A power board, 36 mm square, sits 6.5 mm above the bottom plate of a racing quadcopter and has live parts on its underside. The plate has an open window, 16 x 16 mm, right below the board's centre, and the craft lands on grass. We want a barrier lying on the plate that keeps blades of grass and loose wire ends away from the board.

Four M3 screws come up through the plate on a 30.5 mm square, centred on the window. Spacers 6 mm high and 5.5 mm across flats stand round them and carry the board, so whatever lies under them is clamped. It carries no other load. Quantity: 100 a year.

A flat sheet held under the spacers needs no fastening of its own. PET insulates, takes up little damp and cuts cleanly on the laser, with no tool to pay for.

The board stands 6.5 mm up on 6 mm spacers, which leaves 0.5 mm for the sheet. I make it as large as the board, 36 mm square with 2.5 mm corners, so that it covers the whole underside from below and laps 10 mm past the window on every side. Four 3.2 mm holes on the 30.5 mm square pass the screws.

The sheet does only half the job: it stops what comes up through the window, but the 6 mm gap round the board's edge stays open, and a blade of grass or a loose wire end can still reach the live parts from the side. I therefore ask the power board's designer for a coat on the board's underside: silicone circuit-board coating, brushed on at least 0.1 mm thick, joints included, once its wires are soldered and before it goes onto the spacers. Round each screw hole a seat 7 mm across stays bare, since the spacers measure 6.4 mm over their corners and should clamp on the board, not on soft silicone. What gets in from the side can then still touch the board, but it meets the coat and not live metal. The sheet stays flat.

The part in CadQuery (millimetres):

```python
"""Insulator."""

import cadquery as cq

M3_CLEAR = 3.2
STACK_PITCH = 30.5  # M3 square of a 36 mm board stack
BOARD = 36
BOARD_R = 2.5
SHEET_T = 0.5
thickness = SHEET_T

result = (
    cq.Workplane("XY")
    .box(BOARD, BOARD, thickness, centered=(True, True, False))
    .edges("|Z")
    .fillet(BOARD_R)
    .faces(">Z")
    .workplane(origin=(0, 0, thickness))
    .rarray(STACK_PITCH, STACK_PITCH, 2, 2)
    .hole(M3_CLEAR)
)
```
